Two jaw levers in a bag gripper must swing in opposite directions together. This link ties them together. We need 120 a year.

It runs on two parallel pins, 40 mm apart, one in each lever. Each journal is 7.92 mm in diameter and stands 6.6 mm above a 13 mm collar. A 10 mm washer, clamped on the pin's end, closes the space. About 0.6 mm of end play should remain in there.

A bronze bush goes on each pin, between link and collar: 10.04 mm outside, 3.8 mm long in the link, with a flange 13 mm wide and 1 mm thick on the collar's side. The washers must keep the link on its pins even if a bush works loose.

The link carries 207 N in use and up to 413 N if a jaw is blocked, in line with the pins. A pivot screw's head, 8.5 mm across, comes within 17.5 mm of the line between the pins, so stay clear of it.

With 6.6 mm between collar and washer, less 1 mm for the bush flange and 0.6 mm of play, 5 mm is left for the link. That is a stock plate thickness, and the play absorbs what the plate varies as rolled. It is cut from S235 by laser as a plain slot shape, 60 × 20 mm. Both bush seats are then bored in one set-up, since their 40 mm pitch sets how the jaws meet.

A 20 mm width puts the edge 10 mm from the centre line and clears the screw head by 3 mm. Through a bush seat the section is 10 × 4 + 11.7 × 1 = 52 mm², so even 413 N makes only 8 MPa.

The seats are 10 mm in diameter but stop 1 mm short of the front, at a lip with an 8.3 mm hole. Through a plain 10 mm bore a 10 mm washer would hold only the bush. Over this lip it holds the steel itself. Zinc plating protects the outside.

The part in CadQuery (millimetres):

```python
"""Coupling link."""

import cadquery as cq

EDGE_BREAK = 0.5
LEAD_IN = 0.3
LINK_PITCH = 40
LINK_W = 20
LINK_T = 5
LINK_LIP_D, LINK_LIP_T = 8.3, 1  # the bush seats end at a lip, which the 10 mm washers overlap
BUSH_SEAT = 10

seats = [(side * LINK_PITCH / 2, 0) for side in (-1, 1)]

link = (
    cq.Workplane("XY")
    .slot2D(LINK_PITCH + LINK_W, LINK_W)
    .extrude(LINK_T)
    .faces(">Z")
    .edges()
    .chamfer(EDGE_BREAK)
    .faces("<Z")
    .workplane(origin=(0, 0, 0))
    .pushPoints(seats)
    .hole(LINK_LIP_D)
    .faces("<Z")
    .workplane(origin=(0, 0, 0))
    .pushPoints(seats)
    .cskHole(BUSH_SEAT, BUSH_SEAT + 2 * LEAD_IN, 90, depth=LINK_T - LINK_LIP_T)
)

result = link
```
